Between a faucet's lever and its wall plate, something has to hide the brass nut at every fitting depth. Distances run along the lever's axis from its pivot, positive toward the user.

- Nut: 41.2 mm across, with a 43 mm stop at -41 and a 39 x 1.5 O-ring at -11 (groove floor 39.1 mm). Its 32 mm hexagon ends at +3.
- Plate: a 44.8 mm opening whose 43 x 3 O-ring grips this part anywhere from -8 to -37.
- Lever hub: 42.5 mm bore from +3 forward; the half of its rim opposite the lever's blade slopes forward at 16 degrees, to +9. It tilts 25 degrees about the pivot, that half going back, turns with the lever, and must never touch.
- A boss in the hub, 12.5 mm wide, dips to +9 when tilted, up to 11.2 mm off the axis.
- Bright chrome to match metal neighbours; dry apart from splashes. 30,000 a year.

Besides two O-rings it bears only the plate's sideways push when the spout is twisted, so chromed ABS does the work of metal at less cost, moulded with an even 1 mm wall.

The rear is a plain cylinder 37 mm long, so the plate's O-ring finds a smooth face at any depth. Half a degree of draft lets it leave the mould and takes it from 43.5 to 44.15 mm, still free in the 44.8 mm opening. Its back edge rests on the nut's stop.

The front has to let the hub tilt over it. A cylinder would be wider than the hub's bore, so from 4 mm behind the pivot the sleeve closes in as a ball of 21.75 mm radius. At the hub's rim that leaves about 0.65 mm with the lever shut, and a little under 0.6 mm at the sides when it is tilted; the slope keeps the other half of the rim clear as it swings back.

The ball is cut off at +11, with a mouth 30.5 mm across in which the boss can dip. The outside is left plain, so there is little to grip when it must come off.

CAD program (OpenSCAD, mm):

```openscad
// Sleeve, from the centre of its ball nose, 4 mm behind the lever's pivot; z points toward the user.

$fn = 180;

POST_PIVOT = 30;
NUT_BEAD_Z = -11;
SLEEVE_D = 43.5;
SLEEVE_DRAFT = 0.5;
SLEEVE_WALL = 1;
DOME_L = 15;
DOME_Z = POST_PIVOT - 4;  // the ball's centre; it, POST_PIVOT and NUT_BEAD_Z are from the cartridge's underside, 30 mm behind the pivot
SLEEVE_L = DOME_Z - NUT_BEAD_Z;  // it stops on the nut's bead
SLEEVE_BORE = SLEEVE_D - 2 * SLEEVE_WALL;

flare = SLEEVE_L * tan(SLEEVE_DRAFT);
outer = SLEEVE_D / 2;
inner = SLEEVE_BORE / 2;
// the mouth, in which the handle's boss moves
mouth = sqrt(pow(outer, 2) - pow(DOME_L, 2)) - SLEEVE_WALL / 2;

function arc(r, from, to, steps = 24) =
    [for (i = [0:steps]) let (a = from + (to - from) * i / steps) r * [cos(a), sin(a)]];

rotate_extrude()
    polygon(concat(
        [[outer + flare, -SLEEVE_L]],
        arc(outer, 0, asin(DOME_L / outer)),
        [[mouth, DOME_L]],
        arc(inner, acos(mouth / inner), 0),
        [[inner + flare, -SLEEVE_L]]
    ));
```
